The lower leg of a walking robot turns about a knee servo and ends in a rubber foot, whose tip is 113 mm from the knee axis. From the servo's mid-point, a driving disc lies 24 mm to the left (four M2 screws on a 16 mm circle, 5.6 mm centre screw head), and on the right a 6.92 mm bearing journal runs from 22.2 to 26.4 mm. The servo case is 20.5 mm wide and points back along the thigh, its front lugs sweep a 19.5 mm radius, and the knee moves from 25° above the thigh's line to 155° below it. The foot has a socket 8.5 mm deep and 2 mm high that narrows from 10 to 7.8 mm, with 1.3 mm of rubber beyond. If the foot is blocked, the servo pushes it with 12.4 N; 250 a year.

Folding 155° under the thigh rules out a web across the front of the fork. I put the back of the shin above the axis instead, with its inner face at 20.5 mm, which clears the sweeping lugs by 1 mm. Two ears fold down from it to the horn and the bearing.

A straight blade would leave the foot more than 20 mm off the knee's line. Rolling it through 22° at 135 mm radius brings the tip within 3 mm of that line, so an upright shin stands nearly under its knee.

The blade tapers as the bending falls off, and four holes from 20 to 6 mm lighten it. The worst section is at the 13 mm hole: 12.4 N × 57 mm on 10.3 mm of 2 mm sheet gives 103 MPa, against a yield of about 190 for 5052-H32. That alloy also takes the 2 mm folds. The blank is laser-cut, rolled and folded. A nick in the horn ear shows the assembler when the knee is at mid-travel.

CAD program (CadQuery, mm):

```python
"""Shin."""

import math
import cadquery as cq

KNEE_CENTRE = -65  # the shin's angle to the thigh's line with its servo centred
HORN_CIRCLE, HORN_SCREWS = 16, 4
SHEET, BEND_R = 2, 2
FORK_IN = 24  # half the room between the cheeks
FORK_OUT = FORK_IN + SHEET
FORK_FLAT = FORK_IN - BEND_R
CHEEK_R = 12.5
HORN_OPENING, HORN_SCREW_HOLE = 7.6, 2.4
PIVOT_HOLE, PIVOT_MOUTH = 7, 7.6  # reamed H7 and countersunk
SHIN_TOP = 22.5
EAR_STRAIGHT, EAR_END = 3, 20  # the ear's front edge rises so far, then flares to here
KNEE_MARK = 1.2  # a nick in the horn ear's rim: it points back along the thigh when the servo is centred
BLADE_START, BLADE_R, BLADE_ANGLE = 26, 135, 22
BLADE_EDGE = [(23.5, FORK_FLAT), (32, 18.1), (40, 15.3), (51, 12.5), (64, 10.2), (79, 8.1), (94, 6.5), (107, 5.5)]
OVAL_AT, OVAL = 4, (21, 36)
BLADE_HOLES = [(32.5, 20), (55.5, 13), (71, 9), (84, 6)]
TANG_LENGTH, TANG_ROOT, TANG_TIP = 8.5, 10, 7.8  # inside the cap


def pivot_mouth():
    """The lead-in of a bush's seat, from the cheek's outer face."""
    return cq.Workplane(
        obj=cq.Solid.makeCone(
            PIVOT_MOUTH / 2, PIVOT_MOUTH / 2 - SHEET, SHEET, cq.Vector(0, -FORK_OUT, 0), cq.Vector(0, 1, 0)
        )
    )


def blade_at(station):
    """The place in the middle of the shin's sheet at that station: x along it, z out of it."""
    radius = BLADE_R + SHEET / 2
    angle = min(max(math.degrees((station - BLADE_START) / radius), 0), BLADE_ANGLE)
    straight = station - BLADE_START - radius * math.radians(angle)
    roll = cq.Location(cq.Vector(BLADE_START, 0, SHIN_TOP - SHEET - BLADE_R), cq.Vector(0, 1, 0), angle)
    return roll * cq.Location(cq.Vector(straight, 0, radius))


EAR_TOP = SHIN_TOP - SHEET - BEND_R
BLADE_ROOT, BLADE_END = BLADE_EDGE[0][0], BLADE_EDGE[-1][0]


def ear(y, centre):
    """A shin's ear about the knee axis, up to its fold, with the horn's screw circle and a central hole."""
    return (
        cq.Workplane("XZ", origin=(0, y, 0))
        .moveTo(-CHEEK_R, 0)
        .threePointArc((0, -CHEEK_R), (CHEEK_R, 0))
        .lineTo(CHEEK_R, EAR_STRAIGHT)
        .tangentArcPoint((EAR_END, EAR_TOP), relative=False)
        .lineTo(-CHEEK_R, EAR_TOP)
        .close()
        .moveTo(0, 0)
        .circle(centre / 2)
        .polarArray(HORN_CIRCLE / 2, 0, 360, HORN_SCREWS)
        .circle(HORN_SCREW_HOLE / 2)
        .extrude(SHEET)
    )


def knee_mark():
    """In the plane of the ear, toward the thigh when the knee stands at its centre."""
    return (
        cq.Workplane("XZ", origin=(0, FORK_OUT, 0))
        .polarArray(CHEEK_R, 180 - KNEE_CENTRE, 360, 1)
        .polygon(4, KNEE_MARK * math.sqrt(2))
        .extrude(SHEET)
    )


def blade_outline(edge):
    """The shin's back and blade between the folds, through the points of one edge."""
    return (
        cq.Workplane("XY")
        .moveTo(-CHEEK_R, 0)
        .lineTo(-CHEEK_R, FORK_FLAT)
        .lineTo(*edge[0])
        .spline(edge[1:], includeCurrent=True)
        .lineTo(edge[-1][0], 0)
        .close()
        .extrude(2 * SHIN_TOP, both=True)
        .mirror("XZ", union=True)
    )


def tang():
    """The tip that the foot cap grips, from the blade's end."""
    root, tip = TANG_ROOT / 2, TANG_TIP / 2
    return (
        cq.Workplane(cq.Plane(blade_at(BLADE_END)))
        .polyline([(0, -root), (TANG_LENGTH, -tip), (TANG_LENGTH, tip), (0, root)])
        .close()
        .extrude(SHEET / 2, both=True)
    )


def shin_fold():
    """The fold between back and left ear; the blade's edge runs on through it to the ear."""
    outer, mid = BEND_R + SHEET, math.sqrt(0.5)
    bend = (
        cq.Workplane("YZ", origin=(-CHEEK_R, FORK_FLAT, EAR_TOP))
        .moveTo(BEND_R, 0)
        .lineTo(outer, 0)
        .threePointArc((outer * mid, outer * mid), (0, outer))
        .lineTo(0, BEND_R)
        .threePointArc((BEND_R * mid, BEND_R * mid), (BEND_R, 0))
        .close()
        .extrude(CHEEK_R + BLADE_START)
    )
    sections = []
    for angle in range(-15, 106, 15):
        place = cq.Location(cq.Vector(0, FORK_FLAT, EAR_TOP), cq.Vector(1, 0, 0), 90 - angle)
        sections.append(
            cq.Workplane(cq.Plane(place))
            .moveTo(BLADE_ROOT + (EAR_END - BLADE_ROOT) * angle / 90, BEND_R / 2)
            .rect(CHEEK_R, BEND_R + SHEET, centered=False)
            .val()
        )
    return bend.cut(cq.Workplane(obj=cq.Solid.makeLoft(sections)))


def side(station, z):
    """A point of the sheet's side view, z out of its middle."""
    x, _, height = (blade_at(station) * cq.Location(cq.Vector(0, 0, z))).toTuple()[0]
    return x, height


fold = shin_fold()
roll_end = BLADE_START + (BLADE_R + SHEET / 2) * math.radians(BLADE_ANGLE)
roll_mid = (BLADE_START + roll_end) / 2
plan = [(side(station, 0)[0], half) for station, half in BLADE_EDGE]

shin = (
    cq.Workplane("XZ")
    .moveTo(*side(-CHEEK_R, -SHEET / 2))
    .lineTo(*side(BLADE_START, -SHEET / 2))
    .threePointArc(side(roll_mid, -SHEET / 2), side(roll_end, -SHEET / 2))
    .lineTo(*side(BLADE_END, -SHEET / 2))
    .lineTo(*side(BLADE_END, SHEET / 2))
    .lineTo(*side(roll_end, SHEET / 2))
    .threePointArc(side(roll_mid, SHEET / 2), side(BLADE_START, SHEET / 2))
    .lineTo(*side(-CHEEK_R, SHEET / 2))
    .close()
    .extrude(FORK_OUT, both=True)
    .intersect(blade_outline([*plan[:-1], (plan[-1][0] + SHEET / 2, plan[-1][1])]))
    .union(tang())
)
shin = shin.cut(
    cq.Workplane(cq.Plane(blade_at(OVAL_AT))).ellipse(OVAL[0] / 2, OVAL[1] / 2).extrude(SHEET, both=True)
)
for station, d in BLADE_HOLES:
    shin = shin.cut(cq.Workplane(cq.Plane(blade_at(station))).circle(d / 2).extrude(1.5 * SHEET, both=True))

shin = shin.union(fold).union(fold.mirror("XZ"))
for y, centre in ((FORK_OUT, HORN_OPENING), (-FORK_IN, PIVOT_HOLE)):
    shin = shin.union(ear(y, centre))
shin = shin.cut(knee_mark()).cut(pivot_mouth())

result = shin
```
